One of two posts that hold the bridge of a glue dispensing machine, 300 a year. Heights run from its foot; fore-aft places from its middle, rearward positive.
- Inner side, base: M6 screws at ±28, heights 25 and 85. Two 4 mm dowels, at -40, height 25, and at 40, height 85.
- Inner side, beam: M5 screws at -9.5 and 28, heights 503.5 and 592.5. Two 4 mm dowels at -9.5, heights 530.5 and 565.5.
- The beam's flat covers lap its front and rear faces, 105 apart. They need M4 threads 16.5 (front) and 26 (rear) above and below height 548, 6 from the outer side.
- Outer side: an air box on M4 screws at -30 and 18, heights 414 and 569.
- Motor and switch cables climb from the base to the beam out of sight, entering at height 55 and leaving at 510 and 586. These ways lie at 9.5 in the inner side, the lowest 24 mm wide and the others 18.
- The plug of the beam's home switch reaches in through a 14 mm hole in the inner side, at -23.7, height 518.
- The air box's valve has its cable from the post too, through a 10 mm hole in the outer side, at 0, height 573.
- A lid closes the top, at 600.5, on two M4 screws at ±42, 6 from the outer side.
- Under 17.5 N sideways at the beam it may sway 0.1 mm at most.

The cables ask for a hollow post and the sway limit for a closed one, so it is a box extrusion in 6063-T6, 30 x 105 mm. The inner wall is 5 mm, the outer 4.5 and the ends 6. That gives about 175,000 mm⁴ in the weak direction. Over the 463 mm from the base's upper screws to the beam's middle, 17.5 N bends it by 17.5 x 463³ / (3 x 69,000 x 175,000) = 0.05 mm, even with its top free.

The screws sit on the inner wall, inside the box. Holes of 11.5 mm in the outer wall let their heads and a key through, and 5 mm holes admit the reamer for the beam's dowels. The base's dowel holes are reamed from inside the base.

A boss in each outer corner runs the full height. It takes the lid's screws from above and the covers' screws from front and rear, where a 6 mm wall alone would be short for 8 mm of M4 thread. The bar is sawn to 600.5 mm and drilled in a jig.

The model, in CadQuery:

```python
"""Left column."""

import cadquery as cq

PITCH = {4: 0.7}  # ISO 261 coarse
CLEARANCE = {5: 5.5, 6: 6.6}  # ISO 273 medium
LEAD_IN = 0.3
DOWEL_D, DOWEL_SLIP = 4, 0.03  # ISO 2338; two dowels square each joint between the axes


def grid(xs, ys):
    return [(x, y) for x in xs for y in ys]


def both(half, middle=0):
    return (middle - half, middle + half)


def tapped(screw, mouth, spots, thread):
    """Tapped holes; a blind one is drilled two pitches deeper than its thread."""
    d, depth = screw - PITCH[screw], thread + 2 * PITCH[screw]
    cutter = (
        cq.Workplane("XZ")
        .polyline([
            (0, 0), (screw / 2, 0), (screw / 2, -thread),
            (d / 2, -thread), (d / 2, -depth), (0, -depth - 0.3 * d),
        ])
        .close()
        .revolve(360, (0, 0), (0, 1))
        .val()
    )
    return mouth.pushPoints(spots).eachpoint(lambda at: cutter.moved(at), True)


SENSOR_H = 13.4
FOOT_H = 20
COLUMN_W, COLUMN_D, COLUMN_FRONT = 30, 105, 467
BEAM_Z = 568
CHANNEL_W = 105
BED_T = 9
COVER_Z = 47.5
RAIL_Y = 30
PAD_T = 3
PORT_Y = 46.5
PORT_Z = 5.5
COVER_SCREW_Y = 16.5
BEAM_TOP = BEAM_Z + CHANNEL_W / 2
COLUMN_H, COLUMN_END, COLUMN_IN, COLUMN_OUT = BEAM_TOP - FOOT_H, 6, 5, 4.5
BEAM_PORT_Z = -33
BOLT_LEVELS = (45, 105)
KEY_HOLE = 11.5
WAY_D, UPPER_WAY_D, WAY_Y, WAY_Z, UPPER_WAYS = 24, 18, 529, 75, both(38, BEAM_Z)  # cable way from the base up the left column
VALVE_WAY_D, PLUG_WAY_D, REAMER_WAY_D = 10, 14, 5
BEAM_DOWEL_Y = 17.5  # the left pair lies inside the motor's screws

# Positions in the column's own frame
MIDDLE = COLUMN_FRONT + COLUMN_D / 2
BEAM_BACK = COLUMN_FRONT + COVER_Z - MIDDLE
BEAM_LEVEL = BEAM_Z - FOOT_H
AIR_Y, AIR_LEVEL = 507.5 - MIDDLE, 519 - FOOT_H
SCREW_X = -9

# Through the inner wall: M6 into the side frame, and M5 into the beam
side_bolts = grid(both(28), [z - FOOT_H for z in BOLT_LEVELS])
beam_bolts = grid([BEAM_BACK - z for z in (PORT_Z - 1, BEAM_PORT_Z)], both(PORT_Y - 2, BEAM_LEVEL))
beam_pins = grid([BEAM_BACK - BED_T / 2], both(BEAM_DOWEL_Y, BEAM_LEVEL))
side_pins = [(y, z - FOOT_H) for y, z in zip(both(40), BOLT_LEVELS)]
way_y = WAY_Y - MIDDLE
valve_way = (AIR_Y + 12, AIR_LEVEL + 74)
plug_way = (BEAM_BACK - BED_T - PAD_T - SENSOR_H / 2, BEAM_LEVEL - RAIL_Y)
air_screws = grid([AIR_Y + 30, AIR_Y - 18], [AIR_LEVEL - 85, AIR_LEVEL + 70])

# the room inside, with a boss for the cap's screw
x0, x1, y = COLUMN_W / 2 - COLUMN_IN, COLUMN_OUT - COLUMN_W / 2, COLUMN_D / 2 - COLUMN_END
half = [(x0, y, 2), (-4.5, y, 1), (-4.5, y - 9, 2), (x1, y - 9, 1)]
corners = half + [(a, -b, r) for a, b, r in half[::-1]]
room = cq.Workplane("XY").polyline([c[:2] for c in corners]).close().extrude(COLUMN_H)
for a, b, r in corners:
    room = room.edges(cq.selectors.NearestToPointSelector((a, b, COLUMN_H / 2))).fillet(r)

part = (
    cq.Workplane("XY")
    .rect(COLUMN_W, COLUMN_D)
    .extrude(COLUMN_H)
    .edges("|Z")
    .fillet(1.5)
    .cut(room)
)

# Inner wall
inner = cq.Workplane("YZ", origin=(COLUMN_W / 2, 0, 0))
part = (
    part.copyWorkplane(inner)
    .pushPoints(side_bolts).hole(CLEARANCE[6], COLUMN_IN)
    .copyWorkplane(inner)
    .pushPoints(beam_bolts).hole(CLEARANCE[5], COLUMN_IN)
    .copyWorkplane(inner)
    .pushPoints(beam_pins + side_pins)
    .cskHole(DOWEL_D + DOWEL_SLIP, DOWEL_D + DOWEL_SLIP + 2 * LEAD_IN, 90, COLUMN_IN)
    .copyWorkplane(inner)
    .pushPoints([(way_y, WAY_Z - FOOT_H)]).hole(WAY_D, COLUMN_IN)
    .copyWorkplane(inner)
    .pushPoints([(way_y, z - FOOT_H) for z in UPPER_WAYS]).hole(UPPER_WAY_D, COLUMN_IN)
    .copyWorkplane(inner)
    .pushPoints([plug_way]).hole(PLUG_WAY_D, COLUMN_IN)
)

# Outer wall: access for keys and reamer, the valve's way and the air box's screws
for d, spots in (
    (KEY_HOLE, side_bolts + beam_bolts),
    (REAMER_WAY_D, beam_pins),
    (VALVE_WAY_D, [valve_way]),
    (4, air_screws),  # threads stand at their major diameter
):
    part = part.cut(
        cq.Workplane("YZ", origin=(-COLUMN_W / 2, 0, 0))
        .pushPoints(spots)
        .circle(d / 2)
        .extrude(COLUMN_OUT)
    )

# Screws of the covers and the cap
front = cq.Workplane("XZ", origin=(0, -COLUMN_D / 2, 0))
back = cq.Workplane("ZX", origin=(0, COLUMN_D / 2, 0))
top = cq.Workplane("XY", origin=(0, 0, COLUMN_H))
part = (
    part.cut(tapped(4, front, grid([SCREW_X], both(COVER_SCREW_Y, BEAM_LEVEL)), 8))
    .cut(tapped(4, back, grid(both(26, BEAM_LEVEL), [SCREW_X]), 8))
    .cut(tapped(4, top, grid([SCREW_X], both(42)), 8))
)

result = part
```
